Along each rail of a model car, a strip dresses the rail's top and forms the bed for the seat's feet. The rail is 6.5 mm wide and 8.5 mm thick, with M2.5 threads right through it at 0, 20, 42, 64 and 74 mm, counted forward from the rearmost. From 11 to 63 mm a bridge joins it from below and makes it deeper. Its outer edge begins to round off 84 mm along. The seat's foot, 3 mm thick, lies on top from −11 to 31 mm and shares the first two screws. All screws are M2.5 x 12 with button heads, and none may show below the rail. A hand on the seat brings 25 N to each side. Left and right rails are mirror images. Yearly need: 800.

The common screw length sets the thickness. At 5 mm, the seat's screws keep 12 − 3 − 5 = 4 mm of thread in the rail, and the three others reach 7 mm into its 8.5 mm or more. A 3 mm strip would let the front two stick out below by 0.5 mm; a 7 mm strip would leave the seat only 2 mm of thread.

I laser cut it from 6061, drill five 2.7 mm holes, tumble it and anodise it black. It is as wide as the rail, 6.5 mm, and 98 mm long, so it shows 2 mm behind the seat's foot and ends 1 mm past the start of the rail's rounding.

One front corner has a 5 mm radius to lead into that rounding. The holes are plain, so the strip can be turned over and the same piece fits both rails.

The part in FreeCAD (millimetres):

```python
"""Sill, as it lies on the right rail: x points outward, y forward and z up; the rearmost screw is at y = 161."""

import FreeCAD as App
import Part
from FreeCAD import Vector

CLEAR = {1.6: 1.8, 2: 2.2, 2.5: 2.7, 3: 3.2}
SILL_T = 5
SILL_Z = (203, 225, 235)
SEAT_Z = (161, 181)


def upright_edges(shape, corners):
    """The vertical edges of shape that stand at the given (x, y) corners."""
    return [
        e
        for e in shape.Edges
        if any(
            all(abs(v.X - x) < 1e-4 and abs(v.Y - y) < 1e-4 for v in e.Vertexes)
            for x, y in corners
        )
    ]


sill = Part.makeBox(2 * 3.25, 246 - 148, SILL_T, Vector(-3.25, 148, 0))
sill = sill.makeFillet(1, upright_edges(sill, [(-3.25, 148), (-3.25, 246), (3.25, 148)]))
sill = sill.makeFillet(5, upright_edges(sill, [(3.25, 246)]))

for z in SILL_Z + SEAT_Z:
    sill = sill.cut(Part.makeCylinder(CLEAR[2.5] / 2, SILL_T + 2, Vector(0, z, -1)))

result = sill
Part.show(result)
```
